- Holds a drone wing's skins to shape about two fifths of the way out along the outer panel, and ties them to the spar.
- Datum: the skins' inner nose; x aft, z up. Inner faces:

| x | 14 | 28 | 85 | 141 | 197 | 254 |
|---|---|---|---|---|---|---|
| upper z | 13.1 | 17.0 | 20.9 | 17.0 | 9.9 | 2.3 |
| lower z | −9.1 | −12.1 | −16.6 | −16.0 | −12.8 | −6.3 |

- The skins meet at x = 282. Reinforcing tape lines the nose back to x = 10.
- The spar's 3 mm web crosses at x = 156, swept 15.8° from square. It is slotted from above down to z = 0.
- Carbon strips, 10 × 1.5 mm, run along the web's top and bottom against the skins.
- A three-core servo lead, 4 mm wide, passes at x = 201.
- Load: about 36 N of lift.
- 400 a year.

With only 36 N to carry, the rib's job is mainly to hold a contour and offer a glue edge. Laser-cut 3 mm plywood gives both, with no tool.

The outline follows the skins 0.12 mm inside them, for glue. It starts just behind the nose tape and stops 14 mm short of the tail, where a plywood point would be too thin to keep.

A slot from below up to z = 0 meets the web's own slot, so the two plates lock as a half lap. It is 4.2 mm wide rather than 3, because the web crosses at an angle. Notches 13 mm wide above and below let the carbon strips run through uncut.

A 10 mm hole at x = 201 passes the servo lead. A 19 mm hole 55 mm ahead of the spar saves weight; it takes half the depth there, leaving wood above and below.

CAD program (FreeCAD, mm):

```python
"""Middle rib, where it stands in the right wing: x aft, y outboard, z up. The brief's datum, the skins' inner nose, lies at (432, 820, 294.1)."""

import math
import FreeCAD as App
import Part
from FreeCAD import Vector

HALF_SPAN = 1600
ROOT = 320  # where the outer panels part from the centre section
BOND = 0.2  # glue line under the skins
EDGE_BOND = 0.12  # and at a plate's edge, where it is narrowest
STATION = 80
ROWS = [
    (190, 821, 350, 328, 71, 62),
    (201, 819, 347, 326, 70, 61),
    (214, 812, 343, 323, 68, 56),
    (230, 796, 338, 320, 64, 48),
    (250, 773, 332, 316, 60, 40),
    (274, 744, 325, 311, 52, 33),
    (302, 712, 318, 306, 44, 28),
    (331, 690, 311, 301, 37, 23),
    (361, 685, 305, 296, 31, 20),
    (392, 691, 300, 292, 26, 17),
    (424, 708, 295, 289, 23, 15),
    (456, 730, 291, 286, 21, 14),
]
TAPER = (32, 22, -3.8, -2.5, -1.6, -0.9)  # change from station to station further out
RAKE_Y, RAKE_BLEND = 1340, 40  # the leading edge sweeps back more from here on
RAKE = (69, 0, 6, 0, -1.5, -1.5)  # what that adds at the tip
REFLEX, REFLEX_FROM = 0.015, 0.6  # shares of the chord
TAPE_WIDTH = 25
UP, DOWN = 1, -1
PLY = 3
SPAR_FROM, SPAR_TO = (447, ROOT + PLY), (781, 1500)
CAP_WIDTH, CAP_THICK = 10, 1.5
RIB_Y = 820  # middle of the rib
LEAD_BEHIND_SPAR = 45


def row(y):
    """Nose x, tail x, nose z, tail z and the two heights at y: a cubic B-spline on ROWS, with the tip's rake."""
    k, t = divmod(abs(y) / STATION, 1)
    last = len(ROWS) - 1
    near = [ROWS[abs(i)] if abs(i) <= last else [v + d * (i - last) for v, d in zip(ROWS[last], TAPER)] for i in range(int(k) - 1, int(k) + 3)]
    weights = ((1 - t) ** 3, 3 * t ** 3 - 6 * t * t + 4, -3 * t ** 3 + 3 * t * t + 3 * t + 1, t ** 3)
    past = abs(y) - RAKE_Y
    ramp = past if past > RAKE_BLEND else max(past + RAKE_BLEND, 0) ** 2 / (4 * RAKE_BLEND)
    return [sum(w * r[c] for w, r in zip(weights, near)) / 6 + RAKE[c] * ramp / (HALF_SPAN - RAKE_Y) for c in range(6)]


def inside(x, y, side):
    """z of the upper or lower skin's inside. NACA four-digit thickness about the chord; the two skins part by a glue line."""
    nose, tail, nose_z, tail_z, above, below = row(y)
    u = max((x - nose) / (tail - nose), 0)
    full = 2.969 * math.sqrt(u) - 1.26 * u - 3.516 * u ** 2 + 2.843 * u ** 3 - 1.036 * u ** 4
    reflex = REFLEX * (tail - nose) * (max(u - REFLEX_FROM, 0) / (1 - REFLEX_FROM)) ** 2
    return nose_z + (tail_z - nose_z) * u + reflex + side * ((above if side == UP else below) * full + BOND / 4)


def slopes(x, y, side):
    return [(inside(x + dx, y + dy, side) - inside(x - dx, y - dy, side)) / 0.02 for dx, dy in ((0.01, 0), (0, 0.01))]


def surface(x, y, side, out=0.0):
    """z of the surface that lies so far outside the skin's inside (negative: inside it)."""
    return inside(x, y, side) + side * out * math.hypot(1, *slopes(x, y, side))


def steps(a, b, count):
    return [a + (b - a) * k / count for k in range(count + 1)]


def spline(points):
    curve = Part.BSplineCurve()
    curve.interpolate(points)
    return curve.toShape()


def tape_line(y, side):
    """Points of the skin's inside, from the nose to the edge of the tape."""
    nose = row(y)[0]
    point = lambda t: Vector(nose + t * t, y, inside(nose + t * t, y, side))
    end = next(t for t in steps(0, 4, 400) if (point(t) - point(0)).Length >= TAPE_WIDTH / 2)
    return [point(t) for t in steps(0, end, 5)]


def rib_face(y):
    """A plate along x, cut off blunt just behind the nose's tape and short of the tail."""
    start = max(tape_line(y + PLY / 2, side)[-1].x for side in (UP, DOWN)) + 1.5
    end = row(y + PLY / 2)[1] - 14
    along = [start + (end - start) * t * t for t in steps(0, 1, 24)]
    ys = about(y, PLY)
    top = [Vector(x, y, min(surface(x, v, UP, -EDGE_BOND) for v in ys)) for x in along]
    bottom = [Vector(x, y, max(surface(x, v, DOWN, -EDGE_BOND) for v in ys)) for x in along]
    return Part.Face(Part.Wire([
        spline(bottom),
        Part.LineSegment(bottom[-1], top[-1]).toShape(),
        spline(top[::-1]),
        Part.LineSegment(top[0], bottom[0]).toShape(),
    ]))


def box_at(xs, zs):
    """A cutter right through the rib between these limits."""
    corner = Vector(min(xs), RIB_Y - PLY / 2 - 1, min(zs))
    return Part.makeBox(abs(xs[1] - xs[0]), PLY + 2, abs(zs[1] - zs[0]), corner)


def about(middle, width):
    return middle - width / 2, middle + width / 2


SPAR_WAY = (Vector(*SPAR_TO) - Vector(*SPAR_FROM)).normalize()


def skew_slot(other, own, along=SPAR_WAY):
    """A half lap where a swept web crosses a rib, for the other plate's thickness and the slotted plate's own."""
    return (other + own * along.x) / along.y + 0.2


def spar_x(y):
    return SPAR_FROM[0] + (y - SPAR_FROM[1]) * SPAR_WAY.x / SPAR_WAY.y


def chord_z(x, y):
    return (inside(x, y, UP) + inside(x, y, DOWN)) / 2


CAP_DEPTH = -BOND - CAP_THICK - 0.1  # what lies under a spar cap ends here


def make_rib(y):
    x = spar_x(y)
    outline = rib_face(y)
    half = Vector(0, PLY / 2, 0)
    rib = outline.extrude(half).fuse(outline.extrude(-half)).removeSplitter()

    rib = rib.cut(box_at(about(x, skew_slot(PLY, PLY)), (200, chord_z(x, y))))
    for side in (UP, DOWN):
        xs = about(x, CAP_WIDTH + 3)
        floor = side * min(side * surface(v, y + w, side, CAP_DEPTH) for v in xs for w in about(0, PLY))
        rib = rib.cut(box_at(xs, (floor, floor + side * 12)))

    for v, share in [(x - 55, 0.5), (x + LEAD_BEHIND_SPAR, 0.45)]:
        d = round(share * (inside(v, y, UP) - inside(v, y, DOWN)))
        rib = rib.cut(Part.makeCylinder(d / 2, PLY + 2, Vector(v, y - PLY / 2 - 1, chord_z(v, y)), Vector(0, 1, 0)))
    return rib


result = make_rib(RIB_Y)
Part.show(result)
```
